Each of a window cleaning robot's two sprayers holds a vibrating mesh disc against wet felt. This part is its rear housing. The spray axis rises inward at 25° from the level; s is measured along it from the robot's side wall.

- Mesh disc: 16 x 0.8 mm, front at s = 8.6, with a 3.4 mm wide tag that leaves upward.
- Two rubber rings, one in front of the disc and one behind it: 8 x 16 mm, 1 thick, each squeezed to 0.8.
- Felt: 6 mm across, 4 thick, squeezed about 15% against the disc.
- A silicone tube, 4 x 6 mm, brings a 2.5 mm wick to the felt.
- An ABS front piece, 20 mm across, closes the cup for good at s = 6.8. Its spigot is 16.3 mm and ends at s = 7.8.
- Two level screw bosses in the robot, for 2.2 mm screws: 9.3 mm inward of s = 0, 2.9 mm above it, 13.5 mm to either side.

Make 100,000 a year, proof against water with detergent.

The depths follow from the stack. The disc's back is at s = 9.4 and the squeezed ring takes 0.8, so a shoulder at 10.2 carries it. The felt has 3.4 mm left after 15%, which puts the floor at 12.8.

The cup is 20 mm across with a 16.4 mm bore for disc, rings and spigot, and a 10 mm room behind for the felt. A 4 mm notch in the rim lets the tag out.

The hose tail is 4.4 mm with a ridge, so that the 4 mm tube stretches over it and stays. Its 2.6 mm bore passes the wick straight to the felt.

The screws stand upright while the cup leans. Its two ears are therefore level in the robot, slanting across the cup, 1.8 mm thick with open slots.

ABS welds to the front piece. The mould opens along the axis, with two slides round the tail.

The model, in CadQuery:

```python
"""Nozzle cup. Its z is s, and its upper side in the robot is toward -x.
The ears are drawn level at their height in the robot, where s = 0 lies at NOZZLE_RISE, and then turned into the cup's axes."""

import math
import cadquery as cq

WALL = 2
RIB_DRAFT = 0.6
SMALL_CLEAR = 2.5
BARB_D = 4.4
BARB_BORE = 2.6
BARB_L = 7
NOZZLE_Z = 26.5
NOZZLE_TILT = 25
PIEZO_T = 0.8
PIEZO_SEAL_GAP = 0.8
CUP_D = 20
CUP_BORE = 16.4
CUP_ROOM = 10
CUP_S = 6.8
SEAT_S = 7.8
CUP_BACK_S = 14.3
SHOULDER_S, CUP_FLOOR_S = SEAT_S + 2 * PIEZO_SEAL_GAP + PIEZO_T, CUP_BACK_S - 1.5
CUP_EAR, CUP_EAR_Z, CUP_EAR_T, CUP_EAR_FRONT, CUP_EAR_L, CUP_EAR_R = (9.3, 13.5), 30.3, 1.8, 6.3, 6.6, 1.5


def slope(degrees):
    return math.tan(math.radians(degrees))


NOZZLE_RISE = NOZZLE_Z + WALL * slope(NOZZLE_TILT)


def turned(*profile):
    """A solid of revolution from corners (r, z)."""
    return cq.Workplane("XZ").polyline(profile).close().revolve(360, (0, 0), (0, 1))


def barb(root, tip):
    """A hose tail with a ridge; the mould parts along it."""
    r, way = BARB_D / 2, math.copysign(1, tip - root)
    return turned((0, root), (r, root), (r, tip - 2.6 * way), (r + 0.2, tip - 2.4 * way), (r - 0.2, tip), (0, tip))


back = SHOULDER_S + 1.5
ears = (  # level in the robot, with open slots for the screws
    cq.Workplane("XY", origin=(0, 0, CUP_EAR_Z))
    .moveTo(CUP_EAR_FRONT + CUP_EAR_L / 2, 0)
    .rect(CUP_EAR_L, 2 * CUP_EAR[1] + 7.5)
    .extrude(CUP_EAR_T)
    .edges("|Z")
    .fillet(CUP_EAR_R)
    .pushPoints([(CUP_EAR[0] + 3, y) for y in (-CUP_EAR[1], CUP_EAR[1])])
    .slot2D(6 + SMALL_CLEAR - 0.1, SMALL_CLEAR - 0.1)
    .cutBlind(CUP_EAR_T)
    .moveTo(0, 0)
    .rect(4 * CUP_D, CUP_D - 2)
    .cutBlind(CUP_EAR_T)
    .translate((0, 0, -NOZZLE_RISE))
    .rotate((0, 0, 0), (0, 1, 0), NOZZLE_TILT - 90)
)

bore = turned(
    (0, CUP_S),
    (CUP_BORE / 2 + (SHOULDER_S - CUP_S) * slope(RIB_DRAFT), CUP_S),
    (CUP_BORE / 2, SHOULDER_S),
    (CUP_ROOM / 2, SHOULDER_S),
    (CUP_ROOM / 2, CUP_FLOOR_S),
    (BARB_BORE / 2, CUP_FLOOR_S),
    (BARB_BORE / 2, CUP_BACK_S + BARB_L),
    (0, CUP_BACK_S + BARB_L),
)
below = cq.Workplane("XY").circle(CUP_D / 2 + 10).extrude(CUP_S)
tag = cq.Workplane("XY", origin=(-CUP_D, -2, CUP_S)).box(CUP_D, 4, SHOULDER_S - 0.5 - CUP_S, centered=False)

cup = (
    turned((0, CUP_S), (CUP_D / 2, CUP_S), (CUP_D / 2 - 0.1, back), (CUP_ROOM / 2 + 1.6, back), (CUP_ROOM / 2 + 1.5, CUP_BACK_S), (0, CUP_BACK_S))
    .union(barb(CUP_BACK_S, CUP_BACK_S + BARB_L))
    .union(ears)
    .cut(below)
    .cut(bore)
    .cut(tag)  # way out for the mesh disc's tag
)

result = cup
```
